Two neighbouring AA cells in a toy, standing 14.7 mm apart and opposite ways up, must be joined in series at one end, and each toy needs two such links, or 200,000 a year. Taking the point midway between the cells' axes as datum, the link slides into a 0.34 mm slot between posts at ±13.95 mm, up to a bay floor 7.4 mm behind the axes; that floor is 1.2 mm thick and has a slit of 3.6 x 1 mm in the middle. One cell's raised cap bears on the link, a coil spring of 4.3 mm inner width, soldered to the link, presses on the other with about 5 N, and it carries 0.5 A, or 1.5 A at most, through years of cell changes.

A flat link that conducts, springs little and costs little is a stamping. I take 0.3 mm brass, which fits the 0.34 mm slot, and nickel plate it so that the contact faces don't tarnish. The plate is 27.7 mm wide, 0.1 mm clear of each post.

Under each cell's axis a pip is embossed, 0.7 mm high and 2.8 mm across its top. One meets the cell's cap at a definite spot. The other, 4.2 mm wide at its foot, centres the spring for soldering; the solder keeps it there when the cell is out. Since both are alike, the same link serves at either end of the bay.

Changing cells would drag the plate out of its slot. A tag 3 mm wide therefore passes the slit and is folded over behind the floor, which locks it without another part. The fold has an inner radius of 0.3 mm, equal to the thickness, which brass takes without cracking. The tag has a 1.2 mm hole, as for a lead.

The model, in CadQuery:

```python
"""Bridge contact."""

import math
import cadquery as cq

WALL = 1.2
BAY_Y = 12.2
CELL_PITCH = 14.7
CELL_Y = 19.6
CONTACT_T = 0.3
CONTACT_W = 13
CONTACT_Y = (-7.3, 4.4)
PIP_D, PIP_H, TAG_W, TAG_L, TAG_HOLE, TAG_BEND_R = 2.8, 0.7, 3, 6, 1.2, 0.3
TAG_HOLE_Y = 1.5 + CONTACT_Y[0] - TAG_L
TAG_FOLD_Y = BAY_Y - WALL - CELL_Y - 0.03  # each contact's tag passes the bay's floor and is folded over behind it


def pip(x, z):
    """The cone of an embossed pip, standing on z: a cell's cap bears on it, or a spring stands round it."""
    return (
        cq.Workplane("XZ", origin=(x, 0, z))
        .polyline([(0, 0), (PIP_D / 2 + PIP_H, 0), (PIP_D / 2, PIP_H), (0, PIP_H)])
        .close()
        .revolve(360, (0, 0, 0), (0, 1, 0))
    )


def contact(wide, pips):
    """A contact plate, with its tag folded over as fitted."""
    low, high = CONTACT_Y
    start = TAG_FOLD_Y + TAG_BEND_R
    end = start - math.pi / 2 * (TAG_BEND_R + CONTACT_T / 2)
    outer = TAG_BEND_R + CONTACT_T
    tip = outer + end - (low - TAG_L)

    # The tag, drawn from the side: flat, bend and upright leg
    tag = (
        cq.Workplane("YZ")
        .moveTo(low, 0)
        .lineTo(start, 0)
        .tangentArcPoint((-outer, outer))
        .lineTo(start - outer, tip)
        .lineTo(TAG_FOLD_Y, tip)
        .lineTo(TAG_FOLD_Y, outer)
        .tangentArcPoint((TAG_BEND_R, -TAG_BEND_R))
        .lineTo(low, CONTACT_T)
        .close()
        .extrude(TAG_W / 2, both=True)
        .edges("|Y and >Z")
        .fillet(1)
        .faces("<Y")
        .workplane(origin=(0, 0, outer + end - TAG_HOLE_Y))
        .hole(TAG_HOLE)
    )

    plate = (
        cq.Workplane("XY", origin=(0, low, 0))
        .box(wide, high - low, CONTACT_T, centered=(True, False, False))
        .edges("|Z")
        .fillet(1)
        .union(tag)
        .edges("|Z")
        .edges(cq.selectors.BoxSelector((-TAG_W, low - 0.1, -1), (TAG_W, low + 0.1, 1)))
        .fillet(0.2)
    )

    for x in pips:
        plate = plate.union(pip(x, CONTACT_T)).cut(pip(x, 0))
    return plate


BRIDGE = (CELL_PITCH + CONTACT_W, (-CELL_PITCH / 2, CELL_PITCH / 2))

result = contact(*BRIDGE)
```
